Carries two ring magnets on a motor's shaft, one for a tachometer and one for position sensors. Datum: the shaft's shoulder, on which the hub stops.

- Shaft: 17.98 mm, seat 36 mm long, with a flat 1 mm deep centred at 31.
- Tachometer magnet: 45 × 37 × 10 mm, poles on its rim, from 4 to 14, glued.
- Position magnet: 44 × 31 × 4 mm, poles on its rear face, from 18.5 to 22.5, glued.
- Each magnet has a notch 2.1 mm wide and deep in the face toward the other. The notches must line up, as they mark the poles.
- Both magnets need an iron path behind them.
- A fixed circuit board with a 31 mm hole surrounds the hub from 25 to 26.6.
- 2,000 rpm, negligible torque.
- 1,500 a year.

Since both magnets want iron behind them, the hub itself is steel and no separate yokes are needed. Free-cutting bar suits a small turned part with cross holes; zinc keeps off rust.

The tachometer magnet slides on from the front over 36.94 mm, the position magnet from the rear over 30.94 mm. That leaves 0.06 mm for glue. Between them stands a collar, 44 mm across and 4.5 mm thick. It stops both magnets and closes the field behind the position magnet.

A 2 mm hole through the collar at radius 19.8 takes a dowel that reaches into both notches. One pin thus clocks the two magnets to each other, with nothing to adjust.

Behind the magnets the neck is 28 mm, which passes the board's hole with 1.5 mm all round. It gives the M5 set screw 5 mm of thread above the shaft's flat. The bore is 18 mm, with 0.02 mm of play so the magnets run true.

The part in OpenSCAD (millimetres):

```openscad
// Tacho hub.

$fn = 96;
eps = 0.01;

EDGE = 0.5;  // chamfer of turned edges
TACHO_X = 331;
TACHO_L = 8;
TACHO_BORE = 46;
TACHO_GAP = 0.5;
INDEX_D = 2;
HUB_PIN_R = 19.8;
HUB_PIN_ANGLE = 270;
HUB_X = 326;
HUB_L = 36;
HUB_BORE = 18;
HUB_NECK = 28;
HUB_SCREW_X = 357;
RING_D = TACHO_BORE - 2 * TACHO_GAP;
RING_BORE = 37;
RING_L = 10;
RING_X = TACHO_X + TACHO_L / 2 - RING_L / 2;
POLE_RING_X = 344.5;
POLE_RING_BORE = 31;
POLE_RING_T = 4;
GLUE = 0.06;

// The contour of a shaft's steps [d, from, to, [dr, dz]], each with its lead-in.
function stepped(steps) = [
    for (s = steps)
        for (p = [
            [s[0] / 2 - s[3][0], s[1]],
            [s[0] / 2, s[1] + sign(s[2] - s[1]) * s[3][1]],
            [s[0] / 2, s[2]]
        ]) p
];

function reversed(points) = [for (i = [len(points) - 1 : -1 : 0]) points[i]];

HUB_FRONT = stepped([
    [RING_BORE - GLUE, 0, RING_X + RING_L - HUB_X, [EDGE, EDGE]]
]);
HUB_REAR = stepped([
    [HUB_NECK, HUB_L, POLE_RING_X + POLE_RING_T - HUB_X, [EDGE, EDGE]],
    [POLE_RING_BORE - GLUE, POLE_RING_X + POLE_RING_T - HUB_X, POLE_RING_X - HUB_X, [EDGE, EDGE]],
    [RING_D - 1, POLE_RING_X - HUB_X, RING_X + RING_L - HUB_X, [0.3, 0.3]]
]);
HUB_INSIDE = [
    [HUB_BORE / 2 + EDGE, HUB_L],
    [HUB_BORE / 2, HUB_L - EDGE],
    [HUB_BORE / 2, EDGE],
    [HUB_BORE / 2 + EDGE, 0]
];

module hub() {
    difference() {
        rotate_extrude()
            polygon(concat(HUB_FRONT, reversed(HUB_REAR), HUB_INSIDE));
        translate([0, 0, HUB_SCREW_X - HUB_X])
            rotate([-90, 0, 0])
                cylinder(d = 5, h = HUB_NECK / 2 + eps);  // M5
        rotate(HUB_PIN_ANGLE)
            translate([HUB_PIN_R, 0, -eps])
                cylinder(d = INDEX_D, h = HUB_L + 2 * eps);
    }
}

hub();
```
